A push rod runs through a hollow elbow pivot and works its lock from a button at either end. Positions are along the pivot from the arm's centre plane, with the lock shut; plus is toward the body.

The pivot's bore is 6 mm on the minus side and 6.3 mm on the plus side. Each button has a 6 mm long M3 stem. They shoulder on the rod at -41 and +38.5 mm. A 2 mm cross pin at +14 mm ties the rod to the lock. A ball plunger in the pivot at -15.8 mm presses a 2.5 mm ball on the rod with 8.5 to 14 N.

Pushing toward plus by 4.5 mm opens the lock against a spring of up to 10 N. It must then stay open until the other button is pushed, and there should be a lighter click when shut. Sweat may creep in. Yearly need: 120.

A straight rod with features at both ends is lathe work. Stainless 303 cuts easily and stands sweat. It starts as ground bar, 5.9 mm across, which leaves 0.1 mm of play in the guiding half of the bore. Its length is 79.5 mm, set by the two buttons.

Two grooves make the clicks. One lies at -15.8 mm, under the ball when shut; the other at -20.3 mm arrives there after the 4.5 mm stroke. The open groove is 1.85 mm wide, so the 2.5 mm ball meets its edges at 48°. The shut groove is 1.3 mm wide and gives 31°. The steeper one holds the rod against the spring, and the shallower one lets go with less push.

Each end has 7.5 mm of full M3 thread, so the stems seat before they bottom. The cross pin is pressed into a reamed 1.98 mm hole, which leaves 3.9 mm of the rod's width.

The model, in build123d:

```python
"""Lock rod."""

from build123d import *

PRESS = 0.02
LEAD_IN = 0.3
EAR_OUT = 10.5
PIVOT_BORE = 6
LOCK_TRAVEL = 4.5
CROSS_Z = 3.5
BUTTON_NECK = 6
DETENT_Y = -15.8
OPEN_GROOVE = (4.7, 1.85)
SHUT_GROOVE = (5.1, 1.3)
STRAP_Y = 44
STRAP_T = 5.5
CAP_H = 2.5
CAP_PROUD = 2
CAP_Y = STRAP_Y + STRAP_T - CAP_H
ROD_FROM, ROD_TO = BUTTON_NECK - CAP_Y, CAP_Y + CAP_PROUD - LOCK_TRAVEL - BUTTON_NECK
PIN = 2
TO_X = Plane.YZ.location


def turned(points):
    """Half a section about Z, from points (radius, z)."""
    with BuildSketch(Plane.XZ) as half:
        with BuildLine():
            Polyline(*points, close=True)
        make_face()
    return half.sketch


def bore(diameter, depth=None):
    """A fitting hole with a lead-in at its mouth."""
    CounterSinkHole(diameter / 2, diameter / 2 + LEAD_IN, depth, 90)


CROSS_Y = EAR_OUT + CROSS_Z
ROD_R = PIVOT_BORE / 2 - 0.05
ROD_OUTLINE = [(ROD_R - 0.3, ROD_FROM), (ROD_R, ROD_FROM + 0.3), (ROD_R, ROD_TO - 0.3), (ROD_R - 0.3, ROD_TO)]
ROD_TAP, ROD_GROOVES = 9, ((DETENT_Y - LOCK_TRAVEL, OPEN_GROOVE), (DETENT_Y, SHUT_GROOVE))


def grooves(places, groove, outside):
    with BuildPart() as rings:
        with Locations(*[(0, 0, z) for z in places]):
            Cylinder(outside / 2 + 1, groove[1])
            Cylinder(groove[0] / 2, groove[1], mode=Mode.SUBTRACT)
    return rings.part


with BuildPart() as rod:
    revolve(turned([(0, ROD_FROM), *ROD_OUTLINE, (0, ROD_TO)]), Axis.Z)
    for y, groove in ROD_GROOVES:
        add(grooves([y], groove, PIVOT_BORE), mode=Mode.SUBTRACT)
    for end, inward in ((ROD_FROM, 1), (ROD_TO, -1)):
        hole = ((0, 0), (1.5, 0), (1.5, ROD_TAP - 1.5), (1.25, ROD_TAP - 1.5), (1.25, ROD_TAP), (0, ROD_TAP + 0.75))
        revolve(turned([(r, end + inward * depth) for r, depth in hole]), Axis.Z, mode=Mode.SUBTRACT)
    with Locations(Pos(ROD_R, 0, CROSS_Y) * TO_X):
        bore(PIN - PRESS)

result = rod.part
```
